Two settings on an instrument are made by turning potentiometers. Design the knob, measured from the panel's front face.

- The shaft is 6 mm with 18 serrations (root 5.4 mm), and its tip stands 12 mm out. A slit 1 mm wide and 8 mm deep lets it spring.
- The scale around the knob begins at a radius of 9.1 mm and must stay visible.
- A coloured cap is cemented into the front: a round plug 10.5 mm across, entering 2.8 mm. Its pointer, 1.2 mm wide and about 1 mm thick, runs down the grip from 16 to 5.5 mm out. The pointer's outer face lies at a radius of 6.75 mm at the front and 7.6 mm at the rear.
- It turns 300° between finger and thumb, must not rub on the panel, and is pushed on without tools.
- 100,000 a year, two per instrument.

The shaft already has serrations and a spring slit, so a push fit needs no screw. The hub has matching serrations with 0.045 mm of interference on the radius over its last 3 mm; before that the bore widens toward its mouth, so the knob starts easily. The shaft's tip stops on a web 11 mm deep, which leaves the knob 1 mm clear of the panel.

It is moulded in black ABS, 15 mm high. The skirt is 17.5 mm across, just inside the scale. Above it the grip tapers from 15.2 to 13.5 mm, flush with the pointer. Eighteen flutes, 0.4 mm deep, run along the grip and leave a gap for the pointer's slot.

The inside is cored round the hub, so the outer wall is about 1.5 mm and does not sink. The front recess is 10.6 mm wide and 2.8 mm deep, which leaves 0.05 mm all round for cement.

CAD program (CadQuery, mm):

```python
"""Knob. z = 0 is its rear edge, 1 mm in front of the panel's face; z runs toward the user, and the pointer's slot is at +Y."""

import math

import cadquery as cq

KNOB_H = 15
KNOB_WEB = 1.2
KNOB_SIDE = [(8.75, 0), (8.6, 2.5), (7.6, 4.5), (6.75, KNOB_H)]
KNOB_ROOM = [(7.3, 0), (7.1, 2), (6, 4.2), (5.5, 11)]
HUB_R, HUB_START = 4.1, 1.5
FLUTES, FLUTE_R, FLUTE_DEPTH = 20, 0.9, 0.4
SHAFT_D, SHAFT_ROOT, SHAFT_TEETH, SHAFT_GRIP = 6, 5.4, 18, 3  # 6 mm serrated potentiometer shaft
CAP_R = 5.3
POINTER_W = 1.2
POINTER_T = 1
CAP_SEAT = KNOB_ROOM[-1][1] + KNOB_WEB
GRIP = 0.045


def turned(profile):
    """A solid of revolution about z, from (radius, z) points."""
    return cq.Workplane("XZ").polyline(profile).close().revolve(360, (0, 0, 0), (0, 1, 0))


def serration(z, less=0):
    points = []
    for k in range(2 * SHAFT_TEETH):
        r = (SHAFT_ROOT if k % 2 else SHAFT_D) / 2 - less
        a = math.radians(k * 180 / SHAFT_TEETH)
        points.append(cq.Vector(r * math.cos(a), r * math.sin(a), z))
    return cq.Wire.makePolygon(points, close=True)


(r0, z0), (r1, z1) = KNOB_SIDE[2:]
deep = KNOB_ROOM[-1][1]
wide = POINTER_W / 2 + (KNOB_H - z0) * math.tan(math.radians(0.6))
seat = (  # of the pointer
    cq.Workplane("YZ")
    .polyline([(r0 + 1, z0), (r0 + 1, KNOB_H), (0, KNOB_H), (0, CAP_SEAT), (r1 - POINTER_T + 0.2, CAP_SEAT), (r0 - POINTER_T + 0.1, z0)])
    .close()
    .extrude(POINTER_W, both=True)
    .intersect(
        cq.Workplane("XZ")
        .polyline([(-POINTER_W / 2, z0), (POINTER_W / 2, z0), (wide, KNOB_H), (-wide, KNOB_H)])
        .close()
        .extrude(-(r0 + 1))
    )
)

knob = turned([*KNOB_SIDE, (CAP_R, KNOB_H), (CAP_R, CAP_SEAT), (0, CAP_SEAT), (0, HUB_START), (HUB_R, HUB_START), (HUB_R + 0.15, deep), *KNOB_ROOM[::-1]])
shaft = cq.Solid.makeLoft([serration(z, less) for z, less in ((0, -0.1), (deep - SHAFT_GRIP, GRIP), (deep, GRIP))], True)
knob = knob.cut(cq.Workplane(obj=shaft))

out = FLUTE_R - FLUTE_DEPTH
flute = (
    cq.Workplane(cq.Plane(origin=(0, r0 + out, z0), xDir=(1, 0, 0), normal=(0, r1 - r0, z1 - z0)))
    .circle(FLUTE_R)
    .extrude(KNOB_H)
)
for k in range(1, FLUTES - 1):
    knob = knob.cut(flute.rotate((0, 0, 0), (0, 0, 1), (k + 0.5) * 360 / FLUTES))

result = knob.cut(seat)
```
